In a small walking robot's thigh, two servos stand tail to tail with their axes 78 mm apart, and this part ties them together on one side; another does so on the opposite side. From the upper axis, with z up and y forward, both cases span y ±16, and their tails end at z -38.5 and -39.5. Each side face has M2 threads at y ±13.5, every 8 mm from 8 to 32 mm from its axis. Those 8 mm from each axis belong to the outer shell. A crown 20 mm wide stands 1.5 mm proud of each face and ends 33 mm from the axis. The shell's inner wall lies 1.8 mm off the face, screw heads included. The knee servo can stall at 1.67 N m, shared by both sides. 100 a year.

With only 1.8 mm under the shell, the tie has to be flat sheet. I take 1.0 mm 5052, laser-cut and anodised. With a 0.6 mm low screw head it stands 1.6 mm high.

The servo crowns are prouder than the sheet, so the plate can't lie over them. Two notches 20.6 mm wide make it an H, with a crossbar 11.4 mm high in the flat zone between the crowns. It measures 33 x 37 mm.

Four M2 screws hold it, 24 mm from each axis, clear of the shell's own holes. At stall each plate takes 0.84 N m. The two screws in a row are 27 mm apart, so each carries 31 N. A leg of the H is 6.2 mm wide, and 3.8 mm beside its hole, so the pull there is about 8 MPa. There are no bends, and the plate fits either way round.

The model, in FreeCAD:

```python
"""Thigh plate. Ties the hip pitch and knee servos tail to tail"""

import FreeCAD as App
import Part
from FreeCAD import Vector

THIN = 1.0  # 5052 sheet of plates that lie inside a shell
GAP = 0.3  # between a notch and the servo crown in it
M2_CLEAR = 2.4
CASE = 16.0
CROWN = 10.0
CROWN_END = 33.0
ROW = 13.5
PITCH = 8.0
THIGH = 78.0
THIGH_HOLES = [(s * ROW, z) for s in (-1, 1) for z in (-3 * PITCH, 3 * PITCH - THIGH)]


def panel(u0, u1, v0, v1, r):
    """A rectangle with round corners, THIN thick along x."""
    box = Part.makeBox(THIN, u1 - u0, v1 - v0, Vector(0, u0, v0))
    return box.makeFillet(r, [e for e in box.Edges if e.BoundBox.XLength > THIN / 2])


def holes(spots, d, start, end):
    return [Part.makeCylinder(d / 2, end - start, Vector(start, y, z), Vector(1, 0, 0)) for y, z in spots]


ends, notch = (3 * PITCH - THIGH - 3.5, 3.5 - 3 * PITCH), CROWN + GAP
tie = panel(-CASE - 0.5, CASE + 0.5, *ends, 2)
for z in ((-CROWN_END - GAP, 0), (-THIGH, CROWN_END + GAP - THIGH)):
    tie = tie.cut(panel(-notch, notch, *z, 0.5))
tie = tie.cut(holes(THIGH_HOLES, M2_CLEAR, 0, THIN))

result = tie
Part.show(result)
```
